The robot's steel chassis needs one small piece that serves in 18 places, so 1,800 a year. It stands on the inner face of a 3 mm steel side wall, and in two places lies on the floor plate as well.

In most places it receives an M5 screw, whose axis lies 14 mm from the wall. The screw holds a cover, an end plate or the shelf for the motor drives, and most come out for service. In the others its edge stops or holds down the battery tray, whose edge runs 11 to 12 mm from the wall.

Take 300 N at the free end, from any direction, for a tray pushed home hard. The upright sides of the battery's straps slide past 36.5 mm from the wall; the straps' feet and studs reach nearer, but pass below the piece. Use is indoors and dry. I want one shape for all places.

One plain plate does both jobs: a thread for the screws and an edge for the tray. It is laser-cut from 6 mm S235, tapped, and welded to the chassis, which is the same steel.

It stands out 24 mm. That overlaps the tray's edge by at least 12 mm and leaves 12.5 mm to the passing sides of the straps. The M5 hole's centre sits 14 mm from the wall and 10 mm from the free end.

The 6 mm thickness gives the thread 7.5 turns, so it survives repeated service and needs no nut behind it. The 30 mm width is also the length of the weld. Loaded flatwise, the worst way, 300 N × 24 mm over a section modulus of 180 mm³ gives 40 MPa, far below the steel's yield.

The part in OpenSCAD (millimetres):

```openscad
// Lug. The origin is the middle of one broad face. The edge at y = 12 is welded to the wall; y = -12 is the free end.

$fn = 96;
eps = 0.01;

CHASSIS_T = 3;
CHASSIS_HALF = 137;
CHASSIS_IN = CHASSIS_HALF - CHASSIS_T;
COVER_SCREW_Y = 120;
LUG_LENGTH = 24;
LUG_WIDTH = 30;
LUG_T = 6;
LUG_CORNER = 1;
LUG_HOLE_D = 5;  // tapped through
LUG_HOLE_Y = COVER_SCREW_Y - CHASSIS_IN + LUG_LENGTH / 2;

module flat_plate(length, width, t, corner) {
    linear_extrude(t)
        offset(r = corner)
            square([length - 2 * corner, width - 2 * corner], center = true);
}

difference() {
    flat_plate(LUG_WIDTH, LUG_LENGTH, LUG_T, LUG_CORNER);
    translate([0, LUG_HOLE_Y, -eps])
        cylinder(d = LUG_HOLE_D, h = LUG_T + 2 * eps);
}
```
